Each arm of a multirotor is a 40 mm tube of aluminium 6061-T6 with a 1.2 mm wall, held at its root by two clamps 26 mm apart. This part is the half that the tube is laid in. From the tube's axis, the supporting 3 mm plate lies 24 mm away, with 5.5 mm holes for M5 bolts 26 mm to either side and a 4.2 mm hole for a 4 mm spring pin in the middle. The bolts run on into the opposite half. At the inner clamp the same pin also enters a 4.1 mm hole in the tube, to set the arm's angle. In two of the eight places a side frame stands square to the tube against the part's end, with 4.5 mm holes 17 mm to either side and 19 mm toward the plate. Full thrust is 132 N, 606 mm from the middle of the pair. It works outdoors, and we need 480 a year.

Thrust makes 132 N x 0.606 m = 80 N m, and two clamps 26 mm apart turn that into about 3.1 kN on each. On a saddle 40 mm wide and 14 mm long this is 5.5 MPa. The two bolts press harder: at 3 N m each pulls with about 3 / (0.2 x 0.005) = 3 kN, which adds 10.7 MPa and squeezes the tube's wall with 6000 / (2 x 14 x 1.2) = 179 MPa. The thin tube bears that, as 6061-T6 yields at about 240 MPa, but not the 5 to 6 N m that is usual for M5. So the bolts are tightened to 3 N m and no more.

I saw the piece from 7075-T6 flat bar, mill the saddle, then drill, tap and ream it and anodise it. It is 64 mm wide, which leaves metal outside the bolts, and 4 mm thick under the tube. The face toward the other half stops 1 mm short of the tube's axis, so the bolts close on the tube before the halves can meet.

The pin hole is reamed to 4 mm to grip the pin, while the bolt holes are 5.5 mm and leave the locating to it. Two M4 threads run through along the tube for the side frame's screws. Only two places use them, but all eight get them, so there is one part to make and stock.

The model, in build123d:

```python
"""Root seat. Pinned to its plate.."""

from build123d import *

SIDES = (1, -1)
CLEAR = {2: 2.4, 3: 3.4, 4: 4.5, 5: 5.5}  # clearance holes, ISO 273
ARM_D = 40
CLAMP_W = 64
CLAMP_H = 24
CLAMP_GAP = 1
CLAMP_BOLTS = 52
DOWEL = 4
ROOT_L = 14
ROOT_SCREWS = (38, 34)
HUNG = (Align.CENTER, Align.CENTER, Align.MAX)
CUT = Mode.SUBTRACT


def rod(d, start, way, length):
    return Solid.make_cylinder(d / 2, length, Plane(start, z_dir=way))


def clamp_outline():
    """Across the tube, whose axis is the origin."""
    with BuildSketch() as outline:
        with Locations((0, -CLAMP_GAP)):
            Rectangle(CLAMP_W, CLAMP_H - CLAMP_GAP, align=(Align.CENTER, Align.MAX))
        Circle(ARM_D / 2, mode=CUT)
    return outline.sketch


ROOT_HOLES = [(s * ROOT_SCREWS[1] / 2, -ROOT_SCREWS[0] / 2) for s in SIDES]
long = ROOT_L
bolt = CLEAR[5]
pinned = True
screws = ROOT_HOLES

with BuildPart() as part:
    extrude(Plane.YZ * clamp_outline(), amount=long / 2, both=True)
    with Locations([(0, s * CLAMP_BOLTS / 2) for s in SIDES]):
        Cylinder(bolt / 2, CLAMP_H, align=HUNG, mode=CUT)
    if pinned:
        Cylinder(DOWEL / 2, CLAMP_H, align=HUNG, mode=CUT)
    for y, z in screws:
        add(rod(4, (-long / 2, y, z), (1, 0, 0), long), mode=CUT)

result = part.part
```
